Two decorative air-intake pods, one on each flank of a toy buggy, hide nothing but must survive knocks of 30 N. Each sits on a flat upright panel 2 mm thick and is held from behind by two 2.6 x 8 tapping screws. Both screws lie on one level line, 18 mm apart, at the same distance from the car's nose on the left and right. The panel is flat from 8.7 mm above that line to 15.8 mm below it, and leans inward above that. With two on each car, 100,000 a year are needed.

The screws lie on a level line, so a pod that is symmetrical about that line fits both flanks. One tool then makes all 100,000.

The pod is a hollow faceted ABS shell, 48 mm long, 19.6 mm high and standing 10 mm out. Its upper rim stands up to 1.1 mm past the panel's flat, which leaves a small gap there. Its wall is 1.6 mm over most of the outer face. All faces slope toward the outside except the ends of the intake's slots, which stand straight for only 0.8 mm, so it leaves a two-part mould without side cores, and four slots in the sloping front make the intake. The hollow reaches forward parallel to that front and leaves 2 mm there, or 1.5 mm under the slots. A hollow that stopped short would leave 3 to 4 mm, about twice the 1.6 mm elsewhere or more, and show sink marks on a face that is there for its looks.

Two bosses, 5.2 mm across, reach from the outer wall back to the panel. After 2 mm of panel, 6 mm of each screw is left to bite, and the pilot holes are 7 mm deep. A 30 N push down at the outer face tips the pod about its lower edge: 30 x 10 / 9 = 33 N, or about 17 N on each screw. A row of small studs and two beads finish the face.

CAD program (CadQuery, mm):

```python
"""Side pod. z points outward from the panel."""

from math import atan2, radians, tan

import cadquery as cq

RIB_DRAFT = 0.6
PILOT_D = 2.1
SCREW_D = 2.6
SLIM_BOSS_D = 2 * SCREW_D
SIDES = (-1, 1)
POD_HALF = 9.8
POD_OUT = 10
POD_SCREWS = (19, 37)
POD_BEAD, POD_STUDS, POD_STUD_PITCH = (16, 39, 4.2, 5.2), 8, 2.4


def crystal(half):
    """A faceted solid from its corners at +y and their mirror images."""
    corners = [cq.Vector(x, side * y, z) for x, y, z in half for side in SIDES]
    # a plane through three corners is a facet if no corner lies beyond it
    facets = {}
    for i, a in enumerate(corners):
        for j, b in enumerate(corners[:i]):
            for c in corners[:j]:
                normal = (b - a).cross(c - a).normalized()
                heights = [(p - a).dot(normal) for p in corners]
                if max(heights) < 1e-6 or min(heights) > -1e-6:
                    facets[tuple(k for k, h in enumerate(heights) if abs(h) < 1e-6)] = normal
    faces = []
    for rim, normal in facets.items():
        points = [corners[k] for k in rim]
        centre = sum(points, cq.Vector()) * (1 / len(points))
        u = points[0] - centre
        v = normal.cross(u)
        points.sort(key=lambda p: atan2((p - centre).dot(v), (p - centre).dot(u)))
        faces.append(cq.Face.makeFromWires(cq.Wire.makePolygon(points, close=True)))
    return cq.Workplane(obj=cq.Solid.makeSolid(cq.Shell.makeShell(faces)))


def turned(profile, x):
    """An (r, z) profile revolved about the upright axis at x."""
    return cq.Workplane("XZ", origin=(x, 0, 0)).polyline(profile).close().revolve(360, (0, 0), (0, 1))


half, out = POD_HALF, POD_OUT
body = crystal([(-1.5, half - 4, 0), (2, half, 0), (14, half, 0), (5.5, 3.4, out), (13.5, 3.4, out), (3.4, half - 1.6, 4.6), (13.5, half - 1.6, 5.4)])
body = body.union(crystal([(12, half - 0.7, 0), (46.5, half - 0.7, 0), (12, 3, out - 0.9), (42, 3, out - 0.9), (12, half - 2.2, 4.6), (44.5, half - 2.2, 4.6)]))

x0, x1, y0, y1 = POD_BEAD
for side in SIDES:
    bead = (
        cq.Workplane("XY", origin=((x0 + x1) / 2, side * (y0 + y1) / 2, out - 3.4))
        .rect(x1 - x0, y1 - y0)
        .extrude(1.6, taper=4)
    )
    body = body.union(bead)

studs = (
    cq.Workplane("XY", origin=(0, 0, out - 0.9))
    .pushPoints([(POD_SCREWS[0] + 1 + k * POD_STUD_PITCH, 0) for k in range(POD_STUDS)])
    .circle(0.9 / 2 + 0.4 * tan(radians(20)))
    .extrude(0.4, taper=20)
)
body = body.union(studs)

# the hollow follows the sloping front, 2 mm behind it
body = body.cut(crystal([(0.95, half - 4.7, 0), (3, half - 2.3, 0), (44.6, half - 2.3, 0), (6.2, 2.3, out - 2.5), (41, 2.3, out - 2.5), (4.7, half - 3.6, 3.9), (43, half - 3.6, 3.9)]))

slot = crystal([(x, t, 1.6 + (x + 1) * 1.43 + dz) for dz, t in ((-1.7, 0.55), (3, 0.7)) for x in (0.4, 3.8)])
for y in (-3.9, -1.3, 1.3, 3.9):
    body = body.cut(slot.translate((0, y, 0)))

slope = tan(radians(RIB_DRAFT))
length, depth = out - 2, 7
for x in POD_SCREWS:
    boss = turned([(0, 0), (SLIM_BOSS_D / 2, 0), (SLIM_BOSS_D / 2 + length * slope, length), (0, length)], x)
    # a hole with a lead-in, for a tapping screw
    pilot = turned([(0, 0), (PILOT_D / 2 + 0.35, 0), (PILOT_D / 2, 0.5), (PILOT_D / 2 - depth * slope, depth), (0, depth)], x)
    body = body.union(boss).cut(pilot)

result = body
```
